A gearbox drives one wheel of a 240 kg mobile robot through this shaft, with 20 N m at peak. All positions are in mm along the axis, outward from the gearbox's flange face. The gearbox's boss ends at 1 and its 14 mm output shaft at 28, with a 5 x 5 x 20 key centred at 15. Two ball bearings, 25 x 47 x 12, sit at 5 to 17 and 25 to 37, with a loose ring between them, and the shaft has to hold their inner rings together. A 30 mm lip seal runs from 40.5 to 47.5, where the housing ends. The wheel's web bears at 58; it has a 30 mm centring bore and six holes for M6 on a 44 mm circle. At 50 the tyre meets the floor, 90 below the axis, with 450 N upwards and up to 270 N sideways. We need 200 a year.

The side push governs: 270 N × 90 mm is 24 N m, and the wheel's load, 19 mm outside the outer bearing's middle, adds 9. The weakest section is there, 25 mm outside and 20 inside, with 906 mm³. That makes 36 MPa, easy for C45.

The shaft is turned, with both bearing seats and the 14 mm socket in one chucking, so that they run true. A shoulder at 37 and a circlip groove just before 5 hold the inner rings and the loose ring between them. The shoulder's 30 mm land also carries the seal.

At 20 N m the key presses with 2,860 N on about 30 mm², or 95 MPa. The keyway reaches 9.3 mm from the axis and leaves 2.9 mm of wall at its corners, or 2.3 under the circlip. Outside the housing a 58 mm flange, 9.5 thick, takes the six M6 threads, and a 4 mm spigot centres the wheel.

The model, in FreeCAD:

```python
"""Wheel shaft."""

import math

import FreeCAD as App
import Part
from FreeCAD import Vector

WHEEL_W = 40
WHEEL_Y = 150
WEB_T = 12
WHEEL_PCD = 44
SPIGOT_D = 30
ROCKER_Y = 120
GEAR_SHAFT_D = 14
WHEEL_BEARING = (25, 47, 12)  # 6005
JOURNAL_OVER = 0.01
BEARING_AT = 5
SPACER_L = 8
SHAFT_START = 2
SHAFT_FLANGE_AT = 48.5
SHAFT_FLANGE_D = 58
OUTER_BEARING_AT = BEARING_AT + WHEEL_BEARING[2] + SPACER_L
SHOULDER_AT = OUTER_BEARING_AT + WHEEL_BEARING[2]
WEB_AT = WHEEL_Y + WHEEL_W - WEB_T - ROCKER_Y
KEY_W = 5
KEYWAY_TO = 9.3


def ring(pcd, count, first=0):
    turns = [math.radians(first + k * 360 / count) for k in range(count)]
    return [(pcd / 2 * math.cos(a), pcd / 2 * math.sin(a)) for a in turns]


WHEEL_SCREWS = ring(WHEEL_PCD, 6, 30)


def contour(start, lands, inside=False, edge=0.5):
    """(diameter, z) along a turned piece; each land is (diameter, z where it ends), and corners that stand out are chamfered."""
    points, way = [], 1 if inside else -1
    for k, (d, end) in enumerate(lands):
        first, last = (not 0 <= j < len(lands) or (lands[j][0] - d) * way >= 3 * edge for j in (k - 1, k + 1))
        points += [(d + 2 * edge * way, start), (d, start + edge)] if first else [(d, start)]
        points += [(d, end - edge), (d + 2 * edge * way, end)] if last else [(d, end)]
        start = end
    return points


def half_section(outside, inside):
    """The face that is revolved about z."""
    points = [Vector(d / 2, 0, z) for d, z in outside + inside[::-1]]
    return Part.Face(Part.makePolygon(points + points[:1]))


def groove(bottom, z, width, mouth):
    """Section of a turned groove that begins at z."""
    return half_section([(mouth, z), (mouth, z + width)], [(bottom, z), (bottom, z + width)])


SHAFT_END, SOCKET_END = WEB_AT + 4, 30
SHAFT_OUT = contour(SHAFT_START, [(WHEEL_BEARING[0] + JOURNAL_OVER, SHOULDER_AT), (30, SHAFT_FLANGE_AT), (SHAFT_FLANGE_D, WEB_AT), (SPIGOT_D - 0.04, SHAFT_END)])
SHAFT_IN = contour(SHAFT_START, [(GEAR_SHAFT_D, SOCKET_END), (20, SHAFT_END)], True)
SHAFT_GROOVE = (23.9, BEARING_AT - 1.3, 1.3)  # DIN 471, 25


def make_wheel_shaft():
    origin, axis = Vector(0, 0, 0), Vector(0, 0, 1)
    shaft = half_section(SHAFT_OUT, SHAFT_IN).revolve(origin, axis, 360)
    shaft = shaft.cut(groove(*SHAFT_GROOVE, 26).revolve(origin, axis, 360))
    shaft = shaft.cut(Part.makeBox(KEYWAY_TO, KEY_W, SOCKET_END + 1, Vector(0, -KEY_W / 2, 0)))
    shaft = shaft.cut([Part.makeCylinder(6 / 2, SHAFT_END, Vector(x, y, 0)) for x, y in WHEEL_SCREWS])
    return shaft.removeSplitter()


result = make_wheel_shaft()
Part.show(result)
```
